- Purpose: bridges two printed sensor strips as a micro servo's slider moves, so that the slider's position can be read.
- Datum: middle of the slider's flat underside; x along the stroke, z up.
- Slider: two 0.5 mm pegs at x = ±0.9, to be headed to 0.9 mm across. Skids 0.6 mm wide stand on the centre line beyond x = ±1.65.
- Strips: carbon and silver, 0.8 mm wide, centred at y = ±0.9, top at z = −0.77. To stay clear of the carbon's end pads at both stops, contact must fall between x = 0.95 and 1.85.
- Channel: 2.7 mm wide.
- Motion: 9.1 mm, both ways, at up to 112 mm/s. Total drag at most 0.03 N.
- Volume: 100,000 a year.

The wiper must be a spring and a conductor at once, so it is stamped from 0.06 mm phosphor bronze and plated.

Its spine is 3.2 mm long, which just fits the 3.3 mm between the skids. Two 0.6 mm holes go over the pegs. A cross bar at one end, 2.3 mm wide, carries the fingers, which run back alongside the spine. This gives them about 2.7 mm of free length.

Each strip gets two fingers, 0.2 mm wide and 0.1 mm apart, so one can lift over a speck while the other reads. They slope down at 15° and touch at x = 1.76. Their tips turn up at 25°, to slide both ways.

The shape is drawn as it sits. The die bends the knees 5° further, which deflects each tip by 0.24 mm and presses it down with about 0.014 N. At a friction of 0.3, four fingers drag with 0.017 N.

CAD program (build123d, mm):

```python
"""Wiper. A spine on the slider's pegs, and two fingers for each strip. Its top face is z = 0.
x = 0 is the outer edge of the cross bar; the slider's middle lies at x = 1.6."""

from math import cos, radians, sin
from build123d import *

SCREW_Z = 2.7
FOOT_BOTTOM = -1.9
PEG_PITCH = 1.8
WIPER_T, WIPER_W, WIPER_BAR, WIPER_SPINE_W, WIPER_SPINE_L = 0.06, 2.3, 0.5, 0.9, 3.2
WIPER_HOLE_D, FINGER_W, FINGER_SLIT = 0.6, 0.2, 0.1
WIPER_BEND_R, WIPER_SLOPE, TIP_SLOPE, TIP_L = 0.3, 15, 25, 0.3
WIPER_X = -WIPER_SPINE_L / 2  # its root, from the slider's middle
TRACK_T = 0.03
FINGER_Y = [side * (WIPER_W / 2 - FINGER_W / 2 - k * (FINGER_W + FINGER_SLIT)) for side in (-1, 1) for k in (0, 1)]
FINGER_ROOT = WIPER_BAR + 2 * WIPER_T
FINGER_DROP = SCREW_Z + FOOT_BOTTOM - WIPER_T - TRACK_T
FINGER_L = (FINGER_DROP - (2 * WIPER_BEND_R + WIPER_T) * (1 - cos(radians(WIPER_SLOPE)))) / sin(radians(WIPER_SLOPE))

mid_r = WIPER_BEND_R + WIPER_T / 2
with BuildPart() as wiper:
    with BuildSketch():
        Rectangle(FINGER_ROOT, WIPER_W, align=(Align.MIN, Align.CENTER))
        with Locations((WIPER_BAR, 0)):
            Rectangle(WIPER_BAR, WIPER_W, align=(Align.MIN, Align.CENTER), mode=Mode.SUBTRACT)
        Rectangle(WIPER_SPINE_L, WIPER_SPINE_W, align=(Align.MIN, Align.CENTER))
        with Locations((-WIPER_X, 0)), GridLocations(PEG_PITCH, 0, 2, 1):
            Circle(WIPER_HOLE_D / 2, mode=Mode.SUBTRACT)
    extrude(amount=-WIPER_T)
    with BuildLine(Plane.XZ) as path:
        root = Line((0, -WIPER_T / 2), (FINGER_ROOT, -WIPER_T / 2))
        knee = JernArc(root @ 1, root % 1, mid_r, -WIPER_SLOPE)
        arm = Line(knee @ 1, knee @ 1 + (knee % 1) * FINGER_L)
        heel = JernArc(arm @ 1, arm % 1, mid_r, WIPER_SLOPE + TIP_SLOPE)
        Line(heel @ 1, heel @ 1 + (heel % 1) * TIP_L)
    with BuildSketch(Plane.YZ):
        with Locations((0, -WIPER_T / 2)):
            Rectangle(FINGER_W, WIPER_T)
    finger = sweep(path=path.line, mode=Mode.PRIVATE)
    with Locations(*((0, y) for y in FINGER_Y)):
        add(finger)

result = wiper.part
```
